- Job: the fixed anchor for the spring that pulls a sweeper's side brush back after a post has pushed it aside.
- Datum: the spring's centre line, with the brush lowered.
- Above: the anchor hangs from a 6 mm steel plate whose underside is 20 mm above the line. It may be welded there.
- Below: another plate swings past, with its top 23 mm under the line.
- Spring: 16 mm outside, with a hook of 2 mm wire as wide as its coils; the pull is 42 N at rest and 83 N at full swing, square to the anchor.
- Wet grit, and knocks from the brush.
- Two per machine, 400 a year.

This is a short cantilever with a light load, so a sawn piece of 10 mm round bar in S235 will do. It goes through the plate, is welded there, and is coated with the brush arm.

Its length is 32 mm: 6 in the plate, 20 down to the spring's line and 6 below it. That end stays 17 mm above the swinging plate. The pull bends it with 83 N x 20 mm = 1.7 N m, only 17 MPa.

The hook needs a place that it can't slide off, hence the cross hole. A 3 mm hole would take only straight wire: the hook is bent to 12 mm inside, and needs just over 4 mm to pass through the 10 mm bar. So the hole is 5 mm. That gives room for the coating too, and leaves 2.5 mm of steel on each side of the hole. One saw cut at each end and one drilled hole make the part.

The part in build123d (millimetres):

```python
"""Spring post."""

from functools import cache
from build123d import *

LUG_T = 6
SWING_HEAD_Z = 150
SPRING_Z = 130
SPRING_POST_D, SPRING_POST_L, HOOK_HOLE = 10, 32, 5  # the hook's bend needs just over 4
FAR = 1500


def across(x):
    """The plane at x, with y and z as its axes."""
    return Plane.YZ.offset(x)


def level(z):
    return Plane.XY.offset(z)


def drill(plane, spots, d, depth=FAR):
    """Holes square to the plane, depth to each side of it."""
    extrude([plane * Pos(*spot) * Face(Wire.make_circle(d / 2)) for spot in spots], depth, both=True, mode=Mode.SUBTRACT)


def boss(plane, spots, d, height, mode=Mode.ADD):
    extrude([plane * Pos(*spot) * Face(Wire.make_circle(d / 2)) for spot in spots], height, dir=plane.z_dir, mode=mode)


@cache
def make_spring_post():
    """Its cross hole, for the spring's hook, lies at z = 0."""
    with BuildPart() as post:
        boss(level(SWING_HEAD_Z + LUG_T - SPRING_Z), [(0, 0)], SPRING_POST_D, -SPRING_POST_L)
        drill(across(0), [(0, 0)], HOOK_HOLE)
    return post.part


result = make_spring_post()
```
